Plastic steering arms have to be locked to a boat's steel rudder stock so that they can be taken off and put back at the same angle. A screw thread in the plastic itself would soon strip. Please design the insert that goes into each arm.

The stock is 3.94 mm in diameter, with a flat 1.5 mm from its axis on the aft side. Each arm has a hub 11 mm across, which will be bored to suit, and there are 5 mm of height for the insert. An M2.5 screw with a 1.5 mm tip comes in from aft at mid-height and bears on the flat.

Steering takes 0.13 N·m; a jammed rudder may bring 0.28 N·m. Spray reaches it. There are two per boat, hence 100 a year.

Free-cutting brass threads cleanly and is quick to turn from bar; nickel plating keeps it bright in spray.

The outside diameter shares out the hub. At 8 mm the plastic keeps about 1.5 mm of wall, and the brass has 2 mm on each side of the 4 mm bore. That gives the M2.5 thread more than four turns. With the rudder jammed, the screw's tip pushes back with about 280 N·mm / 0.75 mm = 373 N, or 31 MPa over some 12 mm² of thread, which brass stands.

The collar uses the full 5 mm of height. Glued round its outside, it has about 110 mm² of bond: 280 / 4 = 70 N, or 0.6 MPa.

The tapped hole goes through one wall only, at mid-height. Outer edges are chamfered 0.3 mm, so the collar enters the hub without scraping off the glue. The plain bore slides onto the stock, and the flat sets the angle again each time.

The part in build123d (millimetres):

```python
"""Collar."""

from build123d import *

UP = (Align.CENTER, Align.CENTER, Align.MIN)
SET_SCREW_D = 2.5
STOCK_D = 4
COLLAR_D, COLLAR_H = 8, 5  # a collar is glued into each tiller, and its screw keys it


def turned(profile):
    """A round piece along z from its half section, as points (diameter, z)."""
    with BuildPart() as piece:
        with BuildSketch(Plane.XZ):
            with BuildLine():
                Polyline(*[(d / 2, z) for d, z in profile], close=True)
            make_face()
        revolve(axis=Axis.Z)
    return piece.part


COLLAR_OUTSIDE = [(COLLAR_D - 0.6, 0), (COLLAR_D, 0.3), (COLLAR_D, COLLAR_H - 0.3), (COLLAR_D - 0.6, COLLAR_H)]

with BuildPart() as collar:
    add(turned([*COLLAR_OUTSIDE, (STOCK_D, COLLAR_H), (STOCK_D, 0)]))
    with Locations(Location((0, 0, COLLAR_H / 2), (0, -90, 0))):
        Cylinder(SET_SCREW_D / 2, COLLAR_D, align=UP, mode=Mode.SUBTRACT)

result = collar.part
```
